- Cross member that closes the front or rear of a rolling welding cart's chassis.
- Joins two side rails of 50 mm square tube with 3 mm wall. They lie in the same plane, with outer faces 740 mm apart, and their ends are cut at 45° with the long side outward.
- The top must be flush with the rails: the cabinet floor rests on the front member, and two 60 x 40 mm posts stand on the rear one.
- Castors sit near the corners, 636 mm apart across the cart.
- Load: half of a 260 kg cart, at worst in the middle between the castors.
- Workshop floor, with dust and knocks.
- 300 a year.

The member has to continue the side rails round the corner, so it uses the same section: 50 mm square tube with 3 mm wall, in S235, which welds without preparation.

Half the cart is 130 × 9.81 = 1,275 N. In the middle of 636 mm it bends the tube with 1,275 × 636 / 4 = 203,000 N mm. The section modulus is about 7,980 mm³, so the stress is 25 MPa. That leaves plenty for kerbs and rough handling.

Both ends are sawn at 45°. The long side is 740 mm and the short side 640. The mitre matches the rails, closes the tubes against dirt and leaves no open end to cap. Two saw cuts are all the work, and the same piece serves front and rear.

CAD program (FreeCAD, mm):

```python
"""Chassis end."""

import FreeCAD as App
import Part
from FreeCAD import Vector

CART_W = 740
RAIL = 50
TUBE_WALL = 3
length = CART_W
w = RAIL
h = RAIL
mitred = True


def rounded_bar(x0, x1, width, height, radius):
    """Bar along X, centred on the axis, with its long edges rounded."""
    bar = Part.makeBox(x1 - x0, width, height, Vector(x0, -width / 2, -height / 2))
    long_edges = [e for e in bar.Edges if e.BoundBox.XLength > (x1 - x0) / 2]
    return bar.makeFillet(radius, long_edges)


# spare length at each end for the mitre cuts
spare = w if mitred else 0
outer = rounded_bar(-spare, length + spare, w, h, TUBE_WALL + 1.5)
inner = rounded_bar(-spare, length + spare, w - 2 * TUBE_WALL, h - 2 * TUBE_WALL, 1.5)
tube = outer.cut(inner)

if mitred:
    # 45 degree ends, long side at -Y
    outline = Part.makePolygon([
        Vector(w / 2 - w, -w, -h),
        Vector(length - w / 2 + w, -w, -h),
        Vector(length - w / 2 - w, w, -h),
        Vector(w / 2 + w, w, -h),
        Vector(w / 2 - w, -w, -h),
    ])
    tube = tube.common(Part.Face(outline).extrude(Vector(0, 0, 2 * h)))

result = tube
Part.show(result)
```
